Closes and feeds the upper end of an air muscle. Datum: the cross pin's axis; z toward the muscle.

- Pin: 9.97 mm, through an eye 18 mm wide between a spacer and a stepped end washer.
- Braid: 0.8 mm thick, wedged by a metal ring that passes the plug's collar as a wider blank and is then swaged onto the braid. Its bore, once swaged, widens toward the muscle from 18.6 to 21.0 mm over 5.4 mm. The folded cuff is 26 mm across, 7 mm long, and begins at z 20.
- Bladder: latex with a 1.5 mm wall, sealed beyond the cuff by a band clamp 9 mm wide. It carries no pull.
- Air: 6.2 bar through a side fitting, G 1/8, with a 5.5 mm thread and a 13 mm hexagon that must turn clear of the cuff.
- Pull: 2,175 N, repeated.
- Eight a year.

One piece has to be eye, air port, braid anchor and bladder seat. I turn it from 22 mm bar in 6061-T6 and then mill the flats and cross holes.

A bare cone from 17 to 19.4 mm, 12.5° a side, matches the ring with one ply of braid between. The collar behind it is wider than the ring's small end, so the ring cannot pull off. Beyond the collar, a 17 mm stem 9.5 mm long takes the clamp, and a round bead of 19 mm keeps the latex from slipping.

The port is 12 mm from the pin. The hexagon's corners reach 7.5 mm, so they clear the cuff by 0.5 mm, and 2.1 mm of metal remain beside the pin's hole. A 6 mm airway joins the port to the 12 mm bore of the stem.

Flats 16 mm apart give the fitting its sealing face. Beside the pin's hole, about 3 × 17 mm on each side carry the pull at 21 MPa.

The model, in OpenSCAD:

```openscad
// Head plug.

$fn = 96;
eps = 0.01;

DRILL_POINT = 140;
CROSS_BORE = 10;
PLUG_R = 11;
PLUG_W = 18;
PLUG_END = 9;
HEAD_SHOULDER = 20;
BLADDER_T = 1.5;
BRAID_T = 0.8;
CUFF_L = 7;
SQUEEZE = BLADDER_T / 5;  // under each clamp, the bladder is pressed so far onto its stem
// inside each cuff the braid is wedged on a bare cone
NECK_OF_CONE = 8.5;
COLLAR_R = 9.7;
RING_L = CUFF_L - 2 * BRAID_T;
// the bladder's seat, and half of its round bead
STEM_R = COLLAR_R - BLADDER_T + SQUEEZE;
STEM_L = 9.5;
BEAD_H = 1;
BEAD_L = 3;
AIRWAY_D = 6;
AIRWAY_END = 10;
STEM_BORE = 12;
// the fitting's hexagon turns clear of the cuff
PORT_Z = 12;
PORT_FACE = 8;
PORT_THREAD = 7;
PORT_DEPTH = 9;
PORT_D = 9.73;
PORT_DRILL = 8.8;

BEAD_R = STEM_R + BEAD_H;
CREST = CUFF_L + STEM_L + BEAD_L;
TIP = HEAD_SHOULDER + CREST + BEAD_L;
HEAD_CORNER = 2;

function arc(centre, r, from, to, steps = 24) =
    [for (i = [0:steps]) let (a = from + (to - from) * i / steps) centre + r * [cos(a), sin(a)]];

function point_of(d) = d / 2 / tan(DRILL_POINT / 2);

// A hole into -z; a tapped or reamed one runs on at its pilot's size. It ends in the drill's point.
module blind_hole(d, depth, pilot = 0, pilot_depth = 0) {
    steps = pilot > 0 ? [[pilot / 2, -depth], [pilot / 2, -pilot_depth]] : [];
    end = pilot > 0 ? -pilot_depth - point_of(pilot) : -depth - point_of(d);
    rotate_extrude()
        polygon(concat([[0, eps], [d / 2, eps], [d / 2, -depth]], steps, [[0, end]]));
}

// A through hole into -z, chamfered at its mouth.
module bore(d, length, lead_in) {
    rotate_extrude()
        polygon([
            [0, eps], [d / 2 + lead_in, eps], [d / 2 + lead_in, 0], [d / 2, -lead_in],
            [d / 2, -length - eps], [0, -length - eps]
        ]);
}

// From the shoulder to the tip: the braid's cone and collar, then the bladder's seat and its round bead.
module stem() {
    crown = (pow(BEAD_L, 2) + pow(BEAD_H, 2)) / (2 * BEAD_H);
    half_angle = asin(BEAD_L / crown);
    rotate_extrude()
        polygon(concat(
            [
                [0, 0],
                [NECK_OF_CONE, 0],
                // The cone widens toward the muscle: the harder the braid pulls, the tighter its ring wedges it.
                [NECK_OF_CONE, BRAID_T],
                [COLLAR_R, BRAID_T + RING_L],
                [COLLAR_R, CUFF_L],
                [STEM_R, CUFF_L]
            ],
            arc([BEAD_R - crown, CREST], crown, -half_angle, half_angle),
            [[0, CREST + BEAD_L]]
        ));
}

// The round plug below the shoulder, with its four flats.
module body(shoulder, corner) {
    intersection() {
        rotate_extrude()
            polygon(concat(
                [[0, -PLUG_END]],
                arc([PLUG_R - corner, corner - PLUG_END], corner, -90, 0),
                [[PLUG_R, shoulder], [0, shoulder]]
            ));
        translate([-PORT_FACE, -PLUG_W / 2, -PLUG_END - 1])
            cube([2 * PORT_FACE, PLUG_W, shoulder + PLUG_END + 2]);
    }
}

difference() {
    union() {
        body(HEAD_SHOULDER, HEAD_CORNER);
        translate([0, 0, HEAD_SHOULDER]) stem();
    }
    for (side = [-1, 1])
        translate([0, side * PLUG_W / 2, 0])
            rotate([-90 * side, 0, 0])
                bore(CROSS_BORE, PLUG_W / 2, 0.3);
    translate([0, 0, TIP])
        blind_hole(STEM_BORE, TIP - HEAD_SHOULDER - BRAID_T);
    translate([0, 0, HEAD_SHOULDER + CUFF_L])
        blind_hole(AIRWAY_D, HEAD_SHOULDER + CUFF_L - AIRWAY_END);
    translate([PORT_FACE, 0, PORT_Z])
        rotate([0, 90, 0])
            blind_hole(PORT_D, PORT_THREAD, PORT_DRILL, PORT_DEPTH);
}
```
